Each of a robot's two cameras hangs on the end of a common tilt shaft, and this part joins them; 400 a year. From the outer face of the camera's 5 mm wall, the head's fixed side stands 12 mm away. The 30 mm shaft has an O-ring groove 1 mm before the wall and a 6 mm wide flat 7.5 mm before it, and ends 12 mm beyond the wall's face. Its 20 mm bore carries leads that must come out freely. The wall has a 36 mm hole and four M4 threads on a 57 mm circle, at 45 degrees to the shaft's flat, and the camera inside starts 23 mm from the wall's face. The camera weighs about 2 kg. If it is blocked, the shaft drives with 12 Nm, and the view must not slip or rattle. Rain must stay out.

A set screw alone would work loose under 12 Nm back and forth, and the view would shift. The shaft is therefore gripped all round. The hub's end inside the camera is a collet with a 2.5 mm wall, slit into four, and a 35 mm clamp collar squeezes it. An M4 set screw on the shaft's flat only fixes the angle.

The slits start 4.5 mm beyond the wall's face, so the O-ring seals on an unbroken bore. To get there it has to pass the set screw's thread, whose sharp mouth in a plain bore could cut it. The 2 mm ring stands 0.45 mm proud of its 1.55 mm deep groove, so the bore is turned out by 0.7 mm all round until past the thread, which the ring then clears by 0.25 mm. A slope 2 mm long presses the ring into its groove, and ends 2 mm before the ring's middle. A lip at the end stops the shaft. Its 23 mm bore stays clear of the leads.

Outside the wall, a 68 mm flange, 4 mm thick, takes four countersunk M4 screws, and a spigot centres the camera. Sealant under the flange and threadlocker on the screws keep rain out of the wall's holes. The hub ends 1 mm short of the head. Nearly all of this is round, so it is turned from 6061. Slits and holes follow.

CAD program (CadQuery, mm):

```python
"""Camera hub. Z is the tilt axis, outward from the middle of the head: the head's side is at 56, the outer face of the camera's wall at 68. X points to the set screw."""

import cadquery as cq

LEAD_IN = 0.5
HEAD_X = 56
SHAFT_D = 30
CAMERA_X = 116
CAMERA_W = 96
HUB_WALL, TILT_BORE, CAMERA_PILOT = CAMERA_X - CAMERA_W / 2, 20, 36
TILT_END = HUB_WALL + 12
HUB_SET_Z = HEAD_X + 4.5
RELIEF_D, RELIEF_END, RELIEF_SLOPE = 31.4, HUB_SET_Z + 2.5, 2  # the O-ring, 30.9 across on the shaft, passes the set screw's thread untouched
COLLET_D = 35
COLLET_END = TILT_END + 1.5
SLIT_W = 2.5
SLIT_L = 9
HUB_D, FLANGE_D = 46, 68
PILOT_R, COLLET_R = (CAMERA_PILOT - 0.05) / 2, (COLLET_D - 0.02) / 2

# Corners (radius, z) of the turned profile
CAMERA_HUB = [
    (RELIEF_D / 2, HEAD_X + 2),
    (RELIEF_D / 2 + 1, HEAD_X + 1),
    (HUB_D / 2 - LEAD_IN, HEAD_X + 1),
    (HUB_D / 2, HEAD_X + 1 + LEAD_IN),
    (HUB_D / 2, HUB_WALL - 4),
    (FLANGE_D / 2 - LEAD_IN, HUB_WALL - 4),
    (FLANGE_D / 2, HUB_WALL - 4 + LEAD_IN),
    (FLANGE_D / 2, HUB_WALL),
    (PILOT_R, HUB_WALL),
    (PILOT_R, HUB_WALL + 4),
    (COLLET_R, HUB_WALL + 4.5),
    (COLLET_R, COLLET_END - LEAD_IN),
    (COLLET_R - LEAD_IN, COLLET_END),
    ((TILT_BORE + 3) / 2, COLLET_END),
    ((TILT_BORE + 3) / 2, TILT_END),
    (SHAFT_D / 2, TILT_END),
    (SHAFT_D / 2, RELIEF_END + RELIEF_SLOPE),
    (RELIEF_D / 2, RELIEF_END),
]

hub = cq.Workplane("XZ").polyline(CAMERA_HUB).close().revolve(360, (0, 0, 0), (0, 1, 0))

# Collet slits
slit = cq.Workplane("XY", origin=(0, 0, COLLET_END - SLIT_L)).box(
    CAMERA_PILOT + 2, SLIT_W, SLIT_L, centered=(True, True, False)
)
for angle in (0, 90):
    hub = hub.cut(slit.rotate((0, 0, 0), (0, 0, 1), angle))

# Countersunk M4 clearance holes, from the head's side of the flange
hub = (
    hub.copyWorkplane(cq.Workplane("YX", origin=(0, 0, HUB_WALL - 4)))
    .polarArray(57 / 2, 45, 360, 4)
    .cskHole(4.5, 8.96, 90)
)

# M4 set screw
hub = hub.copyWorkplane(cq.Workplane("YZ", origin=(HUB_D / 2, 0, HUB_SET_Z))).hole(
    4, HUB_D / 2 - SHAFT_D / 2
)

result = hub
```
